- The gold-coloured rear shell of a pocket pencil. Fingers turn it to feed lead, and pull it off to reach the eraser.
- From its mouth, z = 0:
  - Barrel: 10.85 mm cylinder, turning inside to z = 10. The barrel's visible body ahead is 11.2 mm.
  - Plastic insert: fingers of 9.9 mm that spring out 0.33 mm a side, z = 10 to 22. Ten crush ribs on 11.1 mm, z = 22 to 28. Then 9.6 mm at z = 40 and 7.5 mm at z = 51.7.
  - Clip: tongue 0.46 × 4.4 mm enters from the side, centred on z = 51.5. Its two feet press at z = 33, 1.85 mm either side of centre and 5.7 mm from the axis.
  - Nut: 7 mm, rear edge chamfered 1 mm, seats inside the closed end at z = 54.1.
- Torque up to 65 N mm.
- 100,000 a year at low cost; light.

Turned from bar, this shell would start at 51 g and end near 6.6 g. It is instead cupped and drawn out from brass C260, with anneals between the stages, then stress relieved and gold plated.

The wall is about 0.4 mm throughout. The outside is 11.8 mm, so the bore of 11.0 mm runs on the barrel with 0.15 mm of play and squeezes the insert's ribs by 0.05 mm a side.

The shell is straight for 23 mm, then curves in to 7.9 mm at the closed end. It only narrows toward the crown, so it comes off the punch. The crown's 1.6 mm outer radius leaves a rounded seat for the nut's chamfer. Total length is 54.5 mm.

A saw of 8 mm diameter cuts the clip's slot: 0.6 mm wide and 4.6 mm long at the inner wall. Near the mouth, 72 lengthwise lines, 20 mm long and 0.05 mm proud, come from the fluted last die and lie across the twisting direction.

The model, in CadQuery:

```python
"""Cap."""

import math
import cadquery as cq

CAP_AT, CAP_L, CAP_D, SKIRT_L, CROWN_D, CROWN_R, MOUTH_EDGE = 68, 54.5, 11.8, 23, 7.9, 1.6, 0.25
LINES, LINE_FROM, LINE_L, LINE_H, LINE_FOOT = 72, 2.5, 20, 0.05, 0.01  # a fluted die forms the lines, so they stand proud
LINE_ROOT_D, LINE_D = CAP_D + 2 * LINE_FOOT, CAP_D + 2 * (LINE_FOOT + LINE_H)
CAP_T, WINDOW_L, WINDOW_X, SAW_D = 0.4, 0.6, 6.35, 8  # wall, and the sawn slot for the clip's tongue, 4.6 wide inside
CLIP_AT = 97.4
CLIP_OUT = 8.3
CLIP_TILT = 2
CLIP_T = 0.46
ARM_L = 8.5
BOW_R = 60
BOW = 5
ROOT_L = 7
KNEE_R = 1.4


def heading(degrees):
    """A unit step toward the crown (Y), leaning toward the axis (X is the radius)."""
    return cq.Vector(-math.sin(math.radians(degrees)), math.cos(math.radians(degrees)))


KNEE_END = (cq.Vector(CLIP_OUT, CLIP_AT) + heading(CLIP_TILT) * ARM_L + (heading(CLIP_TILT + 90) - heading(CLIP_TILT + BOW + 90)) * (BOW_R + CLIP_T)
            + heading(CLIP_TILT + BOW) * ROOT_L + (heading(CLIP_TILT + BOW + 90) - heading(180)) * (KNEE_R + CLIP_T))
NUT_AT = KNEE_END.y
TONGUE_AT = NUT_AT - CLIP_T


def serration(teeth, root_d, crest_d):
    """The corners of a serrated outline, with a root on X."""
    return [((crest_d if k % 2 else root_d) / 2 * math.cos(math.pi * k / teeth),
             (crest_d if k % 2 else root_d) / 2 * math.sin(math.pi * k / teeth)) for k in range(2 * teeth)]


def cap_section(wall=0):
    """Half the section of the cap's outside or, with wall, of its inside."""
    skirt_r, top, crown_r = CAP_D / 2 - wall, CAP_L - wall, CROWN_R - wall
    # the side is an arc, tangent to the skirt, that aims at the crown's sharp corner
    narrowing, rise = (CAP_D - CROWN_D) / 2, top - SKIRT_L
    side_r = (narrowing**2 + rise**2) / (2 * narrowing)
    side_x = skirt_r - side_r
    # centre of the crown's rounding, and where it meets the side
    round_y = top - crown_r
    round_x = side_x + math.sqrt((side_r - crown_r) ** 2 - (round_y - SKIRT_L) ** 2)
    reach = side_r / (side_r - crown_r)
    side_end = (side_x + (round_x - side_x) * reach, SKIRT_L + (round_y - SKIRT_L) * reach)
    return (
        cq.Workplane("XZ")
        .moveTo(skirt_r, 0)
        .lineTo(skirt_r, SKIRT_L)
        .tangentArcPoint(side_end, relative=False)
        .tangentArcPoint((round_x, top), relative=False)
        .lineTo(0, top)
        .lineTo(0, 0)
        .close()
    )


outside = cap_section().revolve(360, (0, 0), (0, 1)).faces("<Z").edges().chamfer(MOUTH_EDGE)
inside = cap_section(CAP_T).revolve(360, (0, 0), (0, 1))

lines = (
    cq.Workplane("XY", origin=(0, 0, LINE_FROM))
    .polyline(serration(LINES, LINE_ROOT_D, LINE_D))
    .close()
    .circle(CAP_D / 2 - CAP_T / 2)
    .extrude(LINE_L)
)

window = cq.Workplane("XY", origin=(WINDOW_X, 0, TONGUE_AT + CLIP_T / 2 - CAP_AT)).cylinder(WINDOW_L, SAW_D / 2)

result = outside.cut(inside).union(lines).cut(window)
```
